In the base joint of a robot, this piece holds the upper main bearing and its seal in an aluminium housing, and sets the bearing's preload. Heights are from the gearbox's middle. The housing has a thread Ø220 × 2 from 34 to 52, a bore Ø222 above it, and a recess Ø288 with its floor at 66, open to the four sides through notches, 138 wide on three and 88 on the fourth. The tapered bearing's cup, Ø180 × 32, lies from 38 to 70; its cage needs Ø167 free for 6 mm beyond. A lip seal 130 × 160 × 12 follows. A skirt of Ø290 inside turns round the piece from 85 up, under a disc at 122. The joint takes tilting moments of about 4,200 N m and warms to 60 °C. Grease is pumped in from below, so air under the seal needs a way out. Sixty a year.

Centring and preload are kept apart: a pilot of Ø221.92 locates the bearing, and the thread below it only moves the ring up and down. The shoulder stays 1 mm off the recess's floor to leave that travel.

It is turned from 7075 tube. Aluminium outgrows the steel cup by 180 × 12×10⁻⁶ × 70 = 0.15 mm between 20 and 90 °C, so the seat is bored 0.15 under and the cup shrunk in. Behind it come a relief of Ø167 × 6 for the cage and a separate 2 mm shoulder for the seal. An O-ring seals the pilot.

Eighteen Ø10 holes round the Ø284 rim take a hook spanner, and two M8 set screws press on the housing to lock the ring. Two drilled vents lead from the cage's relief to the rim, at 73, below the skirt. They stand 45° apart, so that in most positions of the ring one can be reached through a notch.

The model, in FreeCAD:

```python
"""J1 top ring."""

import math
import FreeCAD as App
import Part
from FreeCAD import Vector

LEAD_IN = 0.5
RING_FIT = 0.08
CUP_GRIP = 70 * 12e-6  # a cup is shrunk into its ring by this share of its diameter, which aluminium gains on steel between 20 and 90 C
PITCH = {3: 0.5, 4: 0.7, 5: 0.8, 6: 1, 8: 1.25, 10: 1.5, 12: 1.75, 16: 2}
CLEARANCE = {3: 3.4, 4: 4.5, 5: 5.5, 6: 6.6, 8: 9, 10: 11, 12: 13.5, 16: 17.5}
O_RING_GROOVE = {1.5: 2, 2: 2.7, 2.5: 3.4, 3: 4}  # width, by cord
UP, DOWN = Vector(0, 0, 1), Vector(0, 0, -1)

SPANNER_HOLES = 18
VENT, VENT_WAY, VENT_ANGLES = (8, 8), (4, 46), (270, 315)  # thread and length of the set screws that close the vents, with sealant, once the air is out; the way: diameter, length of its wide part

notch_floor = 66
outside, end, spanner = 284, 112, 10  # outside, outer face, spanner hole
thread, pitch = 220, 2  # diameter, pitch
bore, pilot_z, cord, middle = 222, 54, 3, 59.5  # diameter, inner end, O-ring cord, middle of its groove
ring_recess = 244
ring_lock = 8  # set screw
cup, width, start = 180, 32, 38  # outside, width, inner face
cage, cage_depth = 167, 6  # behind its cup, where the cage stands proud: the bearing's least abutment diameter, and depth
seal, seal_width, seal_z = 160, 12, 78  # outside, width, inner face


def polar(r, angle, z=0):
    return Vector(r * math.cos(math.radians(angle)), r * math.sin(math.radians(angle)), z)


def hole(mouth, out, d, depth):
    """out points from the mouth into the open, where the tool starts 1 mm clear."""
    return Part.makeCylinder(d / 2, depth + 1, mouth + out, -out)


def tapped(mouth, out, m, depth, drilled=None):
    """depth is the full thread's."""
    d = round(m - PITCH[m] + 0.01, 1)
    drilled = drilled or depth + 3 * PITCH[m]
    return hole(mouth, out, d, drilled).fuse(hole(mouth, out, m, depth))


def drill_point(size, angle=140):
    return size / 2 / math.tan(math.radians(angle / 2))


def o_ring_bore(bore, cord):
    """The root of its groove; the cord is squeezed by about a fifth."""
    return round(2 * (bore - 1.6 * cord)) / 2


def o_ring_groove(r, bore, cord, middle):
    """Its corners, in a rising cylinder of radius r."""
    root, half = o_ring_bore(bore, cord) / 2, O_RING_GROOVE[cord] / 2
    return [(r, middle - half), (root, middle - half), (root, middle + half), (r, middle + half)]


def bearing_ring(more_holes):
    """Holds a bearing's cup and a lip seal. Its pilot centres it in the housing, its thread sets the preload, with the gearbox run warm, and two set screws lock it."""
    floor, c = notch_floor + 1, LEAD_IN
    r, t, pilot = outside / 2, thread / 2, (bore - RING_FIT) / 2
    seat, land = round(cup * (1 - CUP_GRIP), 2) / 2, seal / 2 - 2
    low, relief = start - 2, pilot_z - math.ceil(2.5 * pitch)
    back = start + width
    profile = [
        (seat + c, low), (t - pitch, low), (t, low + pitch), (t, relief), (t - pitch, relief), (t - pitch, pilot_z), (pilot - c, pilot_z), (pilot, pilot_z + c),
        *o_ring_groove(pilot, bore, cord, middle), (pilot, floor), (r - 1, floor), (r, floor + 1),
        (r, end - 1), (r - 1, end), (ring_recess / 2, end), (ring_recess / 2, seal_z + seal_width), (seal / 2 + c, seal_z + seal_width), (seal / 2, seal_z + seal_width - c),
        (seal / 2, seal_z), (land, seal_z), (land, back + cage_depth), (cage / 2, back + cage_depth), (cage / 2, back), (seat, back), (seat, low + c)]
    points = [Vector(x, 0, z) for x, z in profile]
    ring = Part.Face(Part.makePolygon(points + points[:1])).revolve(Vector(0, 0, 0), UP, 360)

    holes = []
    for k in range(SPANNER_HOLES):
        angle = 10 + 360 * k / SPANNER_HOLES
        holes.append(hole(polar(r, angle, end - spanner - 2), polar(1, angle), spanner, spanner - 1))
    m, lock_r = ring_lock, (outside + ring_recess) / 4
    for angle in (0, 180):
        holes.append(hole(polar(lock_r, angle, end), UP, CLEARANCE[m], end - floor - 2 * m))
        holes.append(tapped(polar(lock_r, angle, floor), DOWN, m, 2 * m))
    return ring.cut(holes + more_holes).removeSplitter()


def make_j1_top_ring():
    (way, wide), holes = VENT_WAY, []
    r, z = outside / 2, start + width + cage_depth / 2
    d = round(VENT[0] - PITCH[VENT[0]] + 0.01, 1)
    for angle in VENT_ANGLES:
        out, bottom = polar(1, angle), polar(r - wide, angle, z)
        vent = tapped(polar(r, angle, z), out, VENT[0], VENT[1] + 4, drilled=wide)
        point = Part.makeCone(d / 2, 0, drill_point(d, 118), bottom, -out)
        holes.append(vent.fuse(point))
        holes.append(hole(bottom, out, way, r - wide - cage / 2 + 1))
    return bearing_ring(holes)


result = make_j1_top_ring()
Part.show(result)
```
